- An upright earth conductor in a switchboard's cable space, to which the site connects the earth cores of six feeder cables.
- Datum: the frame's underside, z up.
- Foot: bolted flat to the front of a horizontal earth bar, 80 high, centred at z = 170, by two M12 at z 150 and 190.
- Held by two steel brackets in the same plane, with one M10 each at z 525 and 1525.
- The feeders' terminals are at z 410, 710, 1010, 1310, 1610 and 1810. Each earth core ends in an M10 lug and should land close to its own feeder.
- The control wiring needs a separate M6 earth terminal, low down.
- Phase cores are up to 240 mm². The riser carries current only in a fault, until that feeder's breaker opens.
- Indoors, -5 to +40 °C. We need 600 a year.

This is a straight strip of 40 x 6 drawn copper, sawn to 1720 mm and drilled in a jig. All its joints are bolted and it carries no load current, so it stays bare.

The section is 240 mm², as much as the largest phase core. Across an M12 hole (40 - 13.5) x 6 = 159 mm² remains. A protective conductor needs half the phase core, 120 mm², so even the weakest place has enough.

It runs from z = 130, the earth bar's lower edge, to 1850. Sixteen holes of 11 mm follow every 100 mm from 325 to 1825. That pitch puts one 15 mm above each feeder's terminals, and two of the others fall on the brackets at 525 and 1525.

The M6 terminal is tapped straight into the copper, with six turns in 6 mm. At z = 475 it lies midway between two lug holes, so nobody has to loosen it to connect a cable.

CAD program (CadQuery, mm):

```python
"""Earth riser."""

import cadquery as cq

M10_CLEAR = 11
M12_CLEAR = 13.5
BAR_W = 80
BAR_EDGE = 1
JOINT = 40  # between the foot's two M12 holes, which lie 20 and 60 from its lower end
EARTH_Z = 170
DROP_T = 6
RISER_TOP = 1850
EARTH_BOLT, EARTH_BOLT_Z = 6, 475  # the control wiring's own earth terminal
BOTH = (-1, 1)


def row(first, last, pitch):
    return [first + k * pitch for k in range(int((last - first) / pitch + 1e-6) + 1)]


def riser(wide, thick, bar_z):
    """An upright bar of the cable space, with an M10 hole every 100"""
    return (
        cq.Workplane("XY", origin=(0, 0, bar_z - BAR_W / 2))
        .rect(wide, thick)
        .extrude(RISER_TOP - bar_z + BAR_W / 2)
        .edges("|Z")
        .fillet(BAR_EDGE)
        .copyWorkplane(cq.Workplane("XZ", origin=(0, -thick / 2, 0)))
        .pushPoints([(0, bar_z + s * JOINT / 2) for s in BOTH])
        .hole(M12_CLEAR)
        .pushPoints([(0, z) for z in row(325, RISER_TOP, 100)])
        .hole(M10_CLEAR)
    )


result = (
    riser(40, DROP_T, EARTH_Z)
    .copyWorkplane(cq.Workplane("XZ", origin=(0, -DROP_T / 2, 0)))
    .pushPoints([(0, EARTH_BOLT_Z)])
    .hole(EARTH_BOLT)
)
```
